The far end of a feed screw for fertiliser granules runs in a plain blind bore moulded into its barrel of nylon with 30% glass fibre, and needs a journal there. The bore starts 6 mm beyond the end of the screw's shaft. It is 20.6 mm wide at its mouth, 20.3 mm at its floor, and 14 mm deep. The shaft is a 14 mm hexagon with an M6 thread in its end. The moulded flights threaded on it end flush with it, on hubs 22 mm across with a hexagonal bore 17 mm over its corners, and must not slide off. The screw turns at 600 rpm, dry and dusty, and is pulled out forwards for cleaning. We build 20,000 a year.

Acetal slides on nylon without grease, which would only collect dust. At 600 rpm the surface moves at about 0.6 m/s. The barrel's glass fibres wear acetal faster than plain nylon would, and so does the dust. The journal is therefore a wearing part: it is measured at cleaning and replaced once its diameter has lost 1 mm. The play is then about 1.5 mm, and the wall still about 2.5 mm.

The journal is a moulded cup, 19 mm long, so it ends 1 mm short of the bore's floor. Its outside narrows from 20.2 to 19.8 mm. This is the mould's draft and also follows the bore's taper, so the play stays near 0.5 mm along the whole seat and the screw finds its way back in after cleaning.

An M6 cap screw with a washer sits inside the cup and clamps its 3 mm floor to the shaft's end. Acetal creeps and the clamping force fades, so the screw is set with threadlocker of a grade that a hand key can undo. The cup is wider than the flights' hexagonal bore, so it also keeps them on the shaft. The 14 mm hollow leaves walls of about 3 mm, even enough to mould round.

CAD program (FreeCAD, mm):

```python
"""Tail journal."""

import math

import FreeCAD as App
import Part
from FreeCAD import Vector


def slope(degrees):
    return math.tan(math.radians(degrees))


DRAFT = 1


def boss(d, z0, z1, draft):
    """Round boss of diameter d at z0 that narrows toward z1 by the draft."""
    high = abs(z1 - z0)
    return Part.makeCone(d / 2, d / 2 - high * slope(draft), high,
                         Vector(0, 0, z0), Vector(0, 0, z1 - z0))


JOURNAL = (20, 19, 3)  # diameter, length, floor


def make_tail_journal():
    d, long, floor = JOURNAL
    p = boss(d + 0.2, 0, long, draft=0.6)
    p = p.cut(boss(14, long, floor, draft=DRAFT))
    p = p.cut(boss(6.2, 0, floor, draft=-DRAFT))
    return p


result = make_tail_journal()
Part.show(result)
```
